Up to ten thin wires run through the hollow middle of each robot joint and twist as it turns. This part holds their fixed end on the joint's axis, above a round circuit board, so that no pull reaches the plug.

- Datum: the joint's axis.
- The wires are gripped by a split rubber bush on the axis. It snaps into an 8 mm hole in 2 mm material.
- Three M2.5 posts stand on a 17.5 mm radius, 120° apart. Two, at ±60°, may be used; the third must stay free.
- The board is 44 mm across, and nothing may stand out beyond it, as the whole drive slides into a barrel.
- Plugs and wire loops need open space on the side of the third post.
- One more plug stands between the two posts at ±60°, its middle 16.5 mm from the axis. In five of the six joints it carries the gripped wires, which loop up from it and enter the bush from above.
- Wires may rub on it in service.
- Six in each robot, so 15,000 a year.

Two posts are enough, and they lie to one side of the axis, so I join them with a straight bar and let an eye reach out from it to the centre. The other half of the board stays open for plugs and their wires. The plug between the two posts stands outside the bar, whose edge ends 4.25 mm short of the plug's middle. Where this plug carries the gripped wires, they loop over the bar and down into the bush.

The bush asks for 2 mm material and an 8 mm hole. I laser-cut the shape flat from 5052 sheet, with no bends. The eye is 14 mm across, which leaves a 3 mm ring round the bush. The bar is 7 mm wide, with 2.7 mm holes 30.3 mm apart for the M2.5 screws. Its rounded ends reach a radius of 21 mm, inside the board's 22.

Where eye and bar meet, 3 mm fillets take away the sharp inner corners. The piece is then tumbled, because a laser's edge would cut the wires' insulation.

CAD program (OpenSCAD, mm):

```openscad
// Tie bridge.

$fn = 96;

SLEEVE_D = 10;
SLEEVE_WALL = 1;
SLEEVE_BORE = SLEEVE_D - 2 * SLEEVE_WALL;
POST_R = 17.5;
BRIDGE_T = 2;
BRIDGE_W = 7;
BRIDGE_EYE = 14;
eps = 0.01;

function polar(r, angle) = [r * cos(angle), r * sin(angle)];

posts = [for (a = [-60, 60]) polar(POST_R, a)];

module bridge_outline() {
    offset(r = -3) offset(delta = 3) {
        hull()
            for (p = posts)
                translate(p) circle(d = BRIDGE_W);
        circle(d = BRIDGE_EYE);
    }
}

// The bar over the drive board. A rubber grip in its eye holds the wires on the
// joint's axis, so that they twist straight and the plug is spared.
module bridge() {
    difference() {
        linear_extrude(BRIDGE_T) bridge_outline();
        translate([0, 0, -eps])
            cylinder(h = BRIDGE_T + 2 * eps, d = SLEEVE_BORE);
        for (p = posts)
            translate([p[0], p[1], -eps])
                cylinder(h = BRIDGE_T + 2 * eps, r = 1.35);
    }
}

bridge();
```
